Ram air under the hood of an air-cooled two-cylinder drone engine must fill the top and the left side, cross the fins and leave on the right, and this baffle closes the hood's rear end and the bottom of the left-hand passage. With heights from the crank axis and lengths from the engine's mounting face, the aluminium hood is 169.6 mm wide inside, has its ceiling at 254.8 mm with 13 mm corners, and ends at 220 mm; the fins reach 52 mm either side of the middle, 216 mm up and 218 mm aft, and a front wall's inner face stands at 11.2 mm. Seen from above, each cylinder's fins have 22 mm corners, and 6 mm separates the two sets. A lid on the front wall covers the right-hand passage, 218 to 219.2 mm up, and ends at 218.3 mm. The passage floor belongs at about 126 mm, the place is hot and shakes, and one is needed for each of 30 engines a year.

One folded piece can be both the end wall and the passage floor, which saves a seam in a place that shakes. I cut it from 1.21 mm 5052-H32 sheet, which bends and welds well, and give it a single bend with a 1.21 mm inside radius.

The wall spans the hood with 0.08 mm a side for welding. On the right it stops at 218 mm, just over the fins: above that it holds the ram air in, below it the hot air leaves freely.

The floor folds forward from the wall's lower edge, on the left only. It is 32 mm wide and starts 0.6 mm from the fins' flat sides, so little air slips past there. It runs 208 mm forward and ends 0.5 mm short of the front wall, so the two pieces go in without fitting.

A straight inner edge alone would leave the fins' rounded corners open: about 100 mm² at each end and 340 mm² between the cylinders, where ram air would drop out without crossing the fins. So the floor has three tongues in the same sheet that fill these corners to 0.6 mm from the fins. The middle one reaches in to 30 mm from the hood's middle. The end ones stop at 40 mm, where the front one is still 2 mm wide: a needle tip would soon bend, and blunting it leaves only about 8 mm² open at each end. The fold runs on along the rear tongue, so no slit opens under the wall.

Farther in, the 6 mm slot between the two sets of fins stays open. A tongue there would be only 4.8 mm wide and apt to shake, and air could still leave along the slot to the right.

CAD program (build123d, mm):

```python
"""Rear baffle. X points left, Y up from the crank axis, and Z forward from the hood's rear end, which is 220 mm aft of the mounting face."""

from build123d import *

CYLINDER_YS = (62, 168)
HOOD_WIDTH = 172
HOOD_LENGTH = 220
HOOD_TOP = 256
HOOD_BOTTOM = 109
HOOD_BEND = 13
HOOD_SHEET = 1.21
FINS, FIN_TOP, FIN_GAP, BAFFLE_LIP, BAFFLE_FLOOR, WELD_GAP = (104, 100), 216, 0.6, 195, 126, 0.08
FIN_CORNER, END_TONGUE, MIDDLE_TONGUE = 22, 40, 30  # the fins' corner radius, and how near the hood's middle the floor's tongues reach
CUT, KEEP = Mode.SUBTRACT, Mode.INTERSECT


def windows(width, height, points, radius=0):
    with Locations(*points):
        RectangleRounded(width, height, radius, mode=CUT) if radius else Rectangle(width, height, mode=CUT)


HOOD_INSIDE = HOOD_WIDTH / 2 - HOOD_SHEET
BAFFLE_YS = (CYLINDER_YS[0] - FINS[1] / 2 - 2, HOOD_LENGTH)
BAFFLE_X, BAFFLE_HALF, BAFFLE_REACH = FINS[0] / 2 + FIN_GAP, HOOD_INSIDE - WELD_GAP, BAFFLE_YS[1] - BAFFLE_YS[0] - HOOD_SHEET - 0.5
BAFFLE_BENDS = {1: FIN_TOP + 2 - HOOD_SHEET, -1: BAFFLE_FLOOR + 2 * HOOD_SHEET}  # where the front baffle's lid (1) and the rear baffle's floor (-1) leave their walls


def baffle_wall(way):
    """As (x, height), seen from inside the hood."""
    edge = BAFFLE_BENDS[way]
    with BuildSketch(mode=Mode.PRIVATE) as sketch:
        with Locations((0, HOOD_TOP - 200)):
            RectangleRounded(2 * BAFFLE_HALF, 400 - 2 * (HOOD_SHEET + WELD_GAP), HOOD_BEND)
        windows(400, 400, [(0, (HOOD_BOTTOM if way > 0 else edge) - 200)])
        windows(400, 400, [(0, edge + 200), (BAFFLE_X - 200, BAFFLE_LIP + 200)] if way > 0 else [(-BAFFLE_X - 200, FIN_TOP + 2 - 200)])
    return sketch.sketch


way = -1

edge, t, wall = BAFFLE_BENDS[way], HOOD_SHEET, baffle_wall(way)
with BuildPart() as part:
    extrude(wall, t)
    with BuildSketch(Plane.YZ.offset(END_TONGUE)):
        with Locations((edge, 2 * t)):
            Circle(2 * t)
            Circle(t, mode=CUT)
        with Locations((edge + way * t, t)):
            Rectangle(2 * t, 2 * t, mode=KEEP)
        with Locations((edge + way * 1.5 * t, t + BAFFLE_REACH / 2)):
            Rectangle(t, BAFFLE_REACH - 2 * t)
    extrude(amount=BAFFLE_HALF - END_TONGUE)
    with BuildSketch(Plane.XZ.offset(-BAFFLE_FLOOR)):  # the middle tongue, between the cylinders
        with Locations((BAFFLE_X, HOOD_LENGTH - sum(CYLINDER_YS) / 2)):
            Rectangle(2 * (BAFFLE_X - MIDDLE_TONGUE), 2 * FIN_CORNER)
    extrude(amount=-t)
    with BuildSketch(Plane.XZ):  # the fins with their gap, which leave the three tongues
        with Locations(*((0, HOOD_LENGTH - y) for y in CYLINDER_YS)):
            RectangleRounded(FINS[0] + 2 * FIN_GAP, FINS[1] + 2 * FIN_GAP, FIN_CORNER + FIN_GAP)
    extrude(amount=-HOOD_TOP, mode=CUT)

result = part.part
```
